One flat connector is to do several jobs in a construction-toy robot, six to a kit, so 300,000 a year. All screws are M4 and all positions sit on a 10 mm grid.

- Waist to torso, and deck to shoulder: two screws 20 mm apart in one row, two more 20 mm apart in a row 10 mm away.
- Hand: a single pivot screw, and two screws 10 mm further out, each 10 mm to one side.
- Jaw: a single screw, with the plate reaching at least 12 mm beyond it.

The waist is the worst case: 160 N mm of bending from one row toward the other. Neighbouring pieces may sit on the next grid line, so do not spread past half a pitch by much. Children handle the edges. The robot must stay light.

All these patterns fit in two rows of three holes, so one plate with the full grid replaces several. It measures 20 × 30 mm, half a pitch beyond the outer holes, and two plates can lie side by side on the grid.

At 300,000 a year it is pierced and blanked from DC01 coil, then tumbled to break the edges and nickel plated. Corners have a 0.5 mm radius.

The waist load sets the thickness. Across a row of three 4.2 mm holes, 17.4 mm of steel remains. At 0.7 mm thick its modulus is 1.42 mm³, and 160 N mm gives 113 N/mm², against a yield of roughly 200. At 0.5 mm the stress would pass yield. Thicker steel would only add mass, six times over.

On the hand and jaw the single screw uses the middle hole of one long row, and the plate reaches 15 mm beyond it.

The part in CadQuery (millimetres):

```python
"""Small plate."""

import cadquery as cq

PITCH = 10
HOLE = 4.2
T = 0.7
SMALL_PLATE_R = 0.5  # corners; tumbling breaks their edges
ACROSS, ALONG = 2, 3

result = (
    cq.Workplane("XY")
    .rect(ACROSS * PITCH, ALONG * PITCH)
    .extrude(T)
    .edges("|Z")
    .fillet(SMALL_PLATE_R)
    .cut(
        cq.Workplane("XY")
        .rarray(PITCH, PITCH, ACROSS, ALONG)
        .circle(HOLE / 2)
        .extrude(T)
    )
)
```
